The suction nozzle of a carpet washer draws dirty water from a track 400 mm wide while it floats 10 mm up and down inside a cowl. From the nozzle's middle and the floor, the cowl's lips stand 15.4 mm ahead and 16.7 mm behind at 46 to 55 mm height, with at least 1.5 mm to be left open at the rear lip for drying air; its roof is at 99 mm and its ends at ±242 mm, where 3 mm end plates close the nozzle. On top sit a suction elbow with a 34 × 24 mm port and M4 screws at ±30 mm, and two spring seats with M4 screws at ±212 mm, 1.5 mm behind the middle, which press the nozzle down with about 50 N; it must ride over carpet seams, and 200 are needed a year.

The same section serves from end to end, so I extrude it in 6063-T6 and saw it to 476.8 mm; with its end plates it keeps 0.6 mm to the cowl at each side. Slot, port and threads are machined afterwards, and powder coat protects its outside from detergent. Powder hardly reaches into the chamber, where the dirty water runs: there the conversion coat applied before the powder must do, with a detergent close to neutral, pH 6 to 8.

The body is 30 mm wide, which leaves 0.4 mm at the front lip and 1.7 mm at the rear one for the drying air. Side walls are 2.5 mm thick. The roof has 5 mm, so that M4 threads hold in it directly.

Below, the chamber narrows to a foot with a slot 4 mm wide and 466 mm long, 33 mm beyond the washed track on each side. The slot stops short of both ends, so the foot stays in one piece. Ahead of it the foot rises at 35° as a toe, which lifts the nozzle over seams.

The port sits in the middle, so suction is weakest at the ends of the slot. Whether they still dry the pile must be tested.

The part in FreeCAD (millimetres):

```python
"""Nozzle."""

import FreeCAD as App
import Part
from FreeCAD import Vector

Z = Vector(0, 0, 1)
SIDES = (1, -1)  # right, left
NOZZLE_TOP = 66
NOZZLE_X = 238.4
NOZZLE_SECTION = [(-15, 66), (-15, 34), (-10.5, 22), (-3.5, 11), (-3.5, 0), (5.5, 0), (14, 6), (14, 8), (7, 12), (15, 34), (15, 66)]  # y from its middle, z; a toe at 35 degrees lifts it over seams
COWL_WALL = 3
COWL_FRONT = 6
SPRING_X = 212
SPRING_Y = (COWL_WALL - COWL_FRONT) / 2
ELBOW_SCREW_X = 30


def holes(places, way, d, depth):
    """Round holes that start at each of the places."""
    return [Part.makeCylinder(d / 2, depth, Vector(*at), way) for at in places]


def outline(points, x):
    """A face through corners (y, z) at x."""
    corners = [Vector(x, y, z) for y, z in points]
    return Part.Face(Part.makePolygon(corners + corners[:1]))


def pad(u, v, w, h, z=0):
    """A slot along x about (u, v), w long overall and h wide."""
    r = h / 2
    x = w / 2 - r
    a, b = Vector(u - x, v - r, z), Vector(u + x, v - r, z)
    c, d = Vector(u + x, v + r, z), Vector(u - x, v + r, z)
    return Part.Face(Part.Wire([
        Part.LineSegment(a, b).toShape(),
        Part.Arc(b, Vector(u + w / 2, v, z), c).toShape(),
        Part.LineSegment(c, d).toShape(),
        Part.Arc(d, Vector(u - w / 2, v, z), a).toShape(),
    ]))


NOZZLE_ROOM = [(-12.5, 61), (-12.5, 34.5), (-8.3, 23), (-1, 11.7), (-1, 3), (3, 3), (3, 8.4), (12.5, 34.4), (12.5, 61)]
NOZZLE_TAPS = [(s * x, y, NOZZLE_TOP) for s in SIDES for x, y in ((ELBOW_SCREW_X, 0), (SPRING_X, SPRING_Y))]
SLOT_L = 466
NOZZLE_PORT = (34, 24)

along = Vector(2 * NOZZLE_X, 0, 0)
p = outline(NOZZLE_SECTION, -NOZZLE_X).extrude(along)
p = p.cut(outline(NOZZLE_ROOM, -NOZZLE_X).extrude(along))
p = p.cut(pad(0, 1, SLOT_L, 4).extrude(Z * 3))
p = p.cut(pad(0, 0, *NOZZLE_PORT, NOZZLE_TOP).extrude(Z * -5))
for hole in holes(NOZZLE_TAPS, Z * -1, 4, 5):
    p = p.cut(hole)

result = p.removeSplitter()
Part.show(result)
```
